- This is the moving half of a centrifuge's lid hinge; it swings 85° with the lid.
- Sizes in mm from the hinge axis, lid shut.
- Lid: a steel plate whose underside lies 16.5 above the axis. It has two M5 nuts, 18.5 apart, 18 in front of the axis. The screw heads are 2.75 high and point down.
- Fixed half: two cheeks of 4.6 radius with 19 between them, 38 wide overall, on a 5 pin.
- Room: the machine's deck lies 7.5 above the axis, from 8 in front of it. The lid cover's rear wall is 7.5 behind the axis.
- Worst load: someone pushes the open lid back. The hinge next to the strut then takes 900 N, mostly along the lid's plate.
- Wiped with 70% ethanol.
- Two per machine, 6,000 a year.

The 900 N act at the pin, well below the lid's plate, and try to peel this part off it. That calls for a stiff angle with a solid knuckle, so it is investment-cast in 304 stainless and then drilled.

- The flange is 5 mm thick and 38 mm wide. It is weakest across its two 5.5 mm screw holes. With the whole load taken along the plate, that section sees 900 × 14 / (27 × 5² / 6) = 112 MPa, about half of 304's yield.
- Much thicker isn't possible. Under 5 mm of flange the screw heads clear the deck by 1.25 mm.
- The flange runs on 9 mm past the screws, which gives it a lever against the peeling.
- The knuckle is 18.2 mm wide, for 0.4 mm of play at each side, with a 5.1 mm bore.
- The full width begins 7 mm above the axis, so it swings over the 4.6 mm cheeks with 2.4 mm to spare.

CAD program (build123d, mm):

```python
"""Lid leaf."""

from build123d import *

SIDES = (-1, 1)
CLEAR = {3: 3.4, 4: 4.5, 5: 5.5, 6: 6.6}
LINER_Z = 267
HINGE_Z = 250.5
HINGE_W = 38
KNUCKLE_W = 19
KNUCKLE_R = 4.6
KNUCKLE_BORE = 5.1
LEAF_PITCH = 18.5
LID_LEAF_T = 5
LEAF_SCREW_Y = 18


def outline(points):
    """A face through corners (u, v) or (u, v, radius)."""
    with BuildSketch() as s:
        with BuildLine():
            Polyline(*[p[:2] for p in points], close=True)
        make_face()
        for u, v, r in (p for p in points if len(p) == 3):
            fillet(s.vertices().sort_by_distance((u, v, 0))[0], r)
    return s.sketch


def lid_leaf_blank():
    top, tip, r = LINER_Z - HINGE_Z, LEAF_SCREW_Y + 9, KNUCKLE_R
    with BuildPart() as p:
        with BuildSketch(Plane.YZ):
            add(outline([(-1, 7), (r, 7), (r, top - LID_LEAF_T, 2), (tip, top - LID_LEAF_T), (tip, top), (-1, top, 3)]))
        extrude(amount=HINGE_W / 2, both=True)
        with BuildSketch(Plane.YZ):
            Circle(r)
            add(outline([(-1, 0), (r, 0), (r, 7), (-1, 7)]))
        extrude(amount=KNUCKLE_W / 2 - 0.4, both=True)
    return p.part


with BuildPart() as p:
    add(lid_leaf_blank())
    with Locations(Plane.YZ):
        Hole(KNUCKLE_BORE / 2)
    with Locations(*[(s * LEAF_PITCH / 2, LEAF_SCREW_Y) for s in SIDES]):
        Hole(CLEAR[5] / 2)

result = p.part
```
